Background: a prosthetic hand has four motors on a metal chassis. This cover forms the back of the hand and is the first thing removed for service, straight up.

Axes: X from the wrist collar's face toward the elbow, Y toward the thumb, Z out of the back.

1. Chassis sides at y = ±34.3, with an M3 thread in each at x = −41, z = −2.
2. Motors 12 mm in diameter, outermost at y = ±26.25, z = 6, from x = −61.5 to −26.5. Gears 14 mm across on the same axes, x = −22 to −19.5.
3. Cable clips up to z = 14.6 at y = ±17.5.
4. Fingers swing below z = 8 and within y = ±34.25, ahead of x = −61.5.
5. Wrist rim, 44 mm in diameter, from x = −2.5 to 0.
6. A rubber gaiter round the thumb ends at z = −8.4, 14.4 mm wide at x = −13; hold it down.
7. Meets the palm's own cover near z = −4. At most 85 mm wide. Knocks, dust, splashes. 400 a year.

A thin, doubly curved shell at 400 a year suits sintering in PA12, with lacquer for the finish. The wall is 1.5 mm, and the palm comes out 75 mm wide.

The shape flares from a flat palm into a round foot at the wrist. There a 44.2 mm bore centres it on the rim. Below the axis the bore runs on as a straight slot, because the cover must drop over the rim from above.

Over the knuckles it reaches forward as a hood, cut out below z = 8.5 so that the fingers pass under it. The outermost gears come close to the wall, which is relieved round them by 0.5 mm.

Two countersunk side screws go into the chassis through bosses that fill the gap to it, so tightening does not bend the wall. A tongue 13.8 mm wide runs down to z = −8.7 on the thumb's side and squeezes the gaiter's rim by 0.3 mm.

The model, in FreeCAD:

```python
"""Back cover."""

import FreeCAD as App
import Part
from FreeCAD import Vector
import math

PLATE_RIM = -2.5
PLATE_RIM_D = 44
PALM = [
    (-69, -37.5, 37.5, -13, 14.5, 4, 8), (-62, -37.5, 37.5, -13.5, 15.5, 3.7, 7), (-53, -37.5, 37.5, -16, 16, 3.4, 5.5),
    (-42, -37.5, 37.5, -17, 16.5, 3.2, 5), (-28, -37.5, 37.5, -17, 17, 3.3, 4.8), (-20, -36.5, 37.5, -17, 17.5, 3.4, 4.6),
    (-13, -33.5, 36.5, -18.5, 18.5, 2.9, 3.5), (-7, -29, 34, -21.5, 21.5, 2.3, 2.6), (-0.3, -25, 25, -25, 25, 2, 2)]
PALM_NOSE, COVER_WALL, SEAM_GAP = 13.5, 1.5, 0.3
SEAM = [(-63.5, -18), (-62, -10.5), (-58, -5.5), (-52, -3), (-47.5, -3.5), (-44, -6.5), (-40.5, -7.5), (-32, -5), (-22, -4), (-10, -4), (2, -4)]
BACK_SCREW = (-41, 37.3, -2)  # x, half span of the heads, z
FINGER_PITCH = 17.5
KNUCKLE_X = -72
KNUCKLE_Z = -2
PLAY = 0.3  # between plastic faces and what moves past them
FOOT = (10.5, 19.5)
MODULE = 0.5
TEETH = 26
GEAR_T = 2.5
GEAR_X = -22
SCREW_Z = -7
MOTOR_Z = SCREW_Z + MODULE * TEETH
CHASSIS_W = 68.6
POST_Y = 24
POST_Z = -16
THUMB_X = -15
GAITER_WALL = 0.9
HUB_X = 2
HUB_R = 4.5
BRACKET_L = 12
BRACKET_X = THUMB_X + HUB_X
BRIDGE_Z = POST_Z + HUB_R + 0.1
GAITER_L, GAITER_TOP, GAITER_SQUEEZE = BRACKET_L + 2 * (GAITER_WALL + PLAY), BRIDGE_Z + 3, 0.3
X, Y, Z = Vector(1, 0, 0), Vector(0, 1, 0), Vector(0, 0, 1)
SIDES = (-1, 1)


def spline(points, start, end):
    """A cubic spline edge through points at parameters 0, 1, 2..., with these derivatives at its ends."""
    last = len(points) - 1
    slopes, ratios = [start], [0]
    for i in range(1, last):
        ratio = 1 / (4 - ratios[-1])
        slopes.append(((points[i + 1] - points[i - 1]) * 3 - slopes[-1]) * ratio)
        ratios.append(ratio)
    slopes.append(end)
    for i in range(last - 1, 0, -1):
        slopes[i] = slopes[i] - slopes[i + 1] * ratios[i]
    after = [p + m * (1 / 3) for p, m in zip(points, slopes)]
    before = [p - m * (1 / 3) for p, m in zip(points, slopes)]
    poles = [points[0], after[0]]
    poles += [after[i] * 2 - before[i + 1] for i in range(1, last)]
    poles += [before[last], points[last]]
    curve = Part.BSplineCurve()
    curve.buildFromPolesMultsKnots(poles, [4] + [1] * (last - 1) + [4], [float(i) for i in range(last + 1)], False, 3)
    return curve.toShape()


def section(x, y0, y1, z0, z1, above, below):
    halves = []
    for way, power in ((1, above), (-1, below)):
        points = []
        for k in range(13):
            c, s = math.cos(k * math.pi / 12), math.sin(k * math.pi / 12)
            r = way * (abs(c) ** power + abs(s) ** power) ** (-1 / power)
            points.append(Vector(x, (y0 + y1 + (y1 - y0) * r * c) / 2, (z0 + z1 + (z1 - z0) * r * s) / 2))
        rise = Z * (way * (z1 - z0) * math.pi / 24)
        halves.append(spline(points, rise, rise * -1))
    return Part.Wire(halves)


def round_end(row, depth, edge):
    """Rows that close a skin over depth beyond row: round in the side view, with that edge radius in plan."""
    x, y0, y1, z0, z1, *full = row
    rises = [math.cos(math.radians(a)) for a in (12, 24, 36, 48, 60, 72, 83)]
    return [(x + depth * math.sqrt(1 - f * f), y0 + edge * (1 - f), y1 - edge * (1 - f),
             z0 + (z1 - z0) * (1 - f) / 2, z1 - (z1 - z0) * (1 - f) / 2, *full) for f in rises]


def evenly(rows, count):
    """Rows at even steps, on curves through the given ones that never overshoot them."""
    steps = [math.hypot(b[0] - a[0], max(abs(v - u) for u, v in zip(a[1:5], b[1:5]))) for a, b in zip(rows, rows[1:])]
    rates = [[(v - u) / h for u, v in zip(a, b)] for a, b, h in zip(rows, rows[1:], steps)]
    slopes = [rates[0], *([2 * p * q / (p + q) if p * q > 0 else 0 for p, q in zip(a, b)] for a, b in zip(rates, rates[1:])), rates[-1]]
    out = []
    for i in range(count):
        s, k = i * sum(steps) / (count - 1), 0
        while k < len(steps) - 1 and s > steps[k]:
            s, k = s - steps[k], k + 1
        t, h = s / steps[k], steps[k]
        out.append([(1 + 2 * t) * (1 - t) ** 2 * a + t * (1 - t) ** 2 * h * p + t * t * (3 - 2 * t) * b + t * t * (t - 1) * h * q
                    for a, b, p, q in zip(rows[k], rows[k + 1], slopes[k], slopes[k + 1])])
    return out


def inset(rows, wall):
    """The rows of the room inside a wall."""
    out = []
    for k, row in enumerate(rows):
        a, b = rows[max(k - 1, 0)], rows[min(k + 1, len(rows) - 1)]
        out.append((row[0], *(row[i] - (-1) ** i * wall * math.hypot(1, (b[i] - a[i]) / (b[0] - a[0])) for i in range(1, 5)), *row[5:]))
    return out


def skin(rows, wall, start, count):
    """A smooth solid along X; start is the (depth, edge radius) of its round end. With a wall: the room inside it."""
    rows = inset(rows, wall)
    front = round_end(rows[0], wall - start[0], start[1])[::-1]
    return Part.makeLoft([section(*row) for row in evenly(front + rows, count)], True, False, False, 8)


def palm_skin(wall=0):
    return skin(PALM, wall, start=(PALM_NOSE, 2), count=32)


def block(x0, x1, y0, y1, z0, z1):
    return Part.makeBox(x1 - x0, y1 - y0, z1 - z0, Vector(x0, y0, z0))


def rod(point, way, d, length):
    return Part.makeCylinder(d / 2, length, Vector(*point), way)


def countersink(point, way, d):
    return Part.makeCone(d / 2, 0, d / 2, Vector(*point), way)


CHASSIS_FRONT = KNUCKLE_X + FOOT[0]


def cover():
    """The wall of the palm above the seam, with the bosses of its two screws."""
    x, span, z = BACK_SCREW
    room = palm_skin(COVER_WALL).cut(block(PLATE_RIM, 5, -40, 40, -40, 40))
    for s in SIDES:
        room = room.cut(rod((x, s * CHASSIS_W / 2, z), Y * s, 7.5, 5))

    seam = Part.BSplineCurve()
    seam.interpolate([Vector(u - SEAM_GAP / 6, -50, v + SEAM_GAP / 2) for u, v in SEAM])
    seam = seam.toShape()
    first, last = seam.valueAt(seam.FirstParameter), seam.valueAt(seam.LastParameter)
    outline = Part.makePolygon([last, Vector(5, -50, -40), Vector(SEAM[0][0], -50, -40), first])
    lower = Part.Face(Part.Wire([seam] + outline.Edges)).extrude(Vector(0, 100, 0))
    # a tongue of the back cover shuts the thumb's notch and presses on the gaiter's rim
    tongue_w = GAITER_L - 2 * SEAM_GAP
    tongue_z = GAITER_TOP - GAITER_SQUEEZE
    lower = lower.cut(block(BRACKET_X - tongue_w / 2, BRACKET_X + tongue_w / 2, POST_Y - 15, POST_Y + 15, tongue_z, -tongue_z))

    half = palm_skin().cut(lower).cut(room)
    half = half.cut(rod((PLATE_RIM - 0.2, 0, 0), X, PLATE_RIM_D + 0.2, 5))
    half = half.cut(block(-90, CHASSIS_FRONT + 0.3, -CHASSIS_W / 2 - 0.4, CHASSIS_W / 2 + 0.4, -30, KNUCKLE_Z + 10.5))  # the fingers' window
    for s in SIDES:
        half = half.cut(rod((GEAR_X - 0.5, s * 1.5 * FINGER_PITCH, MOTOR_Z), X, MODULE * (TEETH + 2) + 1, GEAR_T + 1))  # clears the outer gears
        half = half.cut(rod((x, s * 30, z), Y * s, 3.4, 10))
        half = half.cut(countersink((x, s * (span + 1), z), Y * -s, 8))
    return half


back = cover()
back = back.cut(block(PLATE_RIM - 0.2, 1, -PLATE_RIM_D / 2 - 0.15, PLATE_RIM_D / 2 + 0.15, -10, 0))  # passes over the wrist plate's rim

result = back.removeSplitter()
Part.show(result)
```
